A robot's electronics sit behind a flat steel cover 3 mm thick, with a spare 16.5 mm hole for a cable that most customers never fit. Until then this part has to close the hole against dust and dripping water. With the hole's centre as datum, the cover has two M3 threads at 24 mm to either side. No force acts on it beyond a stray knock, and it must come off again with a hand tool. There is one on each robot, 3,000 a year.

A flat plate bedded in sealant closes the hole, and needs no gasket of its own. I make it 64 x 46 mm, which leaves at least 14 mm of sealed land round the hole and 8 mm from each screw's centre to the edge.

It is laser-cut from 3 mm DC01 sheet. That is stiff enough for two screws to press the whole land down, and a knock won't dent it into the opening. The screw holes are 3.4 mm, for M3. Corners are rounded by 5 mm, tumbling breaks the edges so that the paint holds there, and the paint keeps off rust. Two screws out, a thin blade under the edge to part the sealant, and the port is free for its cable.

The model, in OpenSCAD:

```openscad
// Port cover. Its sealed face lies on z = 0, and the centre of the spare hole is at x = 290, y = 470, not at the origin.

$fn = 96;

clearance = 3.4;  // M3
sheet = 3;
eps = 0.01;

spare_port = [290, 470];
spare_port_screws = [[-24, 0], [24, 0]];  // from the centre of the port

module oblong(width, height, radius) {
    offset(r = radius)
        square([width - 2 * radius, height - 2 * radius], center = true);
}

module screw_holes(spots, d) {
    for (spot = spots)
        translate(spot)
            circle(d = d);
}

translate(spare_port)
    difference() {
        linear_extrude(sheet)
            oblong(64, 46, 5);
        translate([0, 0, -eps])
            linear_extrude(sheet + 2 * eps)
                screw_holes(spare_port_screws, clearance);
    }
```
